On a robot's cutting tool, a feed actuator hangs below the tool's head block. This part joins the two.

Datum: centre of the block's underside, x forward along the tool, y toward the tree.
- The block's underside is 28 mm (x) by 90 mm (y), with M5 threads at (0, ±26).
- The actuator's bracket is an upright 8 mm plate, centred on y = 29. It has M4 threads in its top edge at x = 36 and 70, and its height is cut to suit.
- The actuator's axis runs along y at x = 103, 41 mm below the block's underside. Thrust is 19 N in use and 200 N at most.
- A controller box lies 3 mm above the level of the underside, over x = 14 to 78 and y = −40 to 30.

The arm carries the tool, so weight counts. Wet with latex and dew; 20 a year.

A flat plate under the block reaches forward to the bracket, so I laser cut it from 8 mm aluminium 6061-T6: 94 × 90 mm, the full width of the block.

At 200 N the thrust twists it by 200 × 37 mm = 7.4 N m. Even where the window leaves strips of 11 and 29 mm, that is about 12 MPa. The same thrust, 103 mm ahead of the two M5 screws, loads each sideways with about 400 N, which their clamping has to hold.

The window of 54 × 50 mm takes off nearly 60 g, almost a third of the blank. The rear edge is flush with the block's back face at x = −14. A plate that ran 23 mm further back would touch nothing there and carry 45 g for no use.

The bracket's M4 screws go in from above, under the controller. They are countersunk, which keeps the full 3 mm free below it. The M5 screws come from below through plain holes.

The part in OpenSCAD (millimetres):

```openscad
// Bottom plate. The centre of the block's underside is at (242, 0, 8) here; z counts up from the plate's own underside.

$fn = 96;
eps = 0.01;

clear_4 = 4.5;
clear_5 = 5.5;
sink = 2.24;  // ISO 10642 head over thread diameter

head_thick = 28;
head_wide = 90;
head_screw_y = 26;

plate_x0 = 228;  // its rear edge is flush with the block's back face
plate_x1 = 322;
plate_thick = 8;
window = [258, 312, -34, 16];  // x0, x1, y0, y1

knife_motor_y = 25;
upright_t = 8;
upright_y = knife_motor_y + upright_t / 2;
actuator_feet = [278, 312];

// A hole for an ISO 10642 screw, whose head lies flush with z = 0
module countersunk(d, hole, depth) {
    head = sink * d;
    rotate_extrude()
        polygon([
            [0, 1],
            [head / 2 + 1, 1],
            [hole / 2, (hole - head) / 2],
            [hole / 2, -depth - eps],
            [0, -depth - eps]
        ]);
}

module oblong(x0, x1, y0, y1, r = 3) {
    offset(r)
        offset(delta = -r)
            translate([x0, y0])
                square([x1 - x0, y1 - y0]);
}

module bottom_plate() {
    difference() {
        linear_extrude(plate_thick)
            difference() {
                oblong(plate_x0, plate_x1, -head_wide / 2, head_wide / 2);
                oblong(window[0], window[1], window[2], window[3]);
                for (side = [-1, 1])
                    translate([plate_x0 + head_thick / 2, side * head_screw_y])
                        circle(d = clear_5);
            }
        for (x = actuator_feet)
            translate([x, upright_y, plate_thick])
                countersunk(4, clear_4, plate_thick);
    }
}

bottom_plate();
```
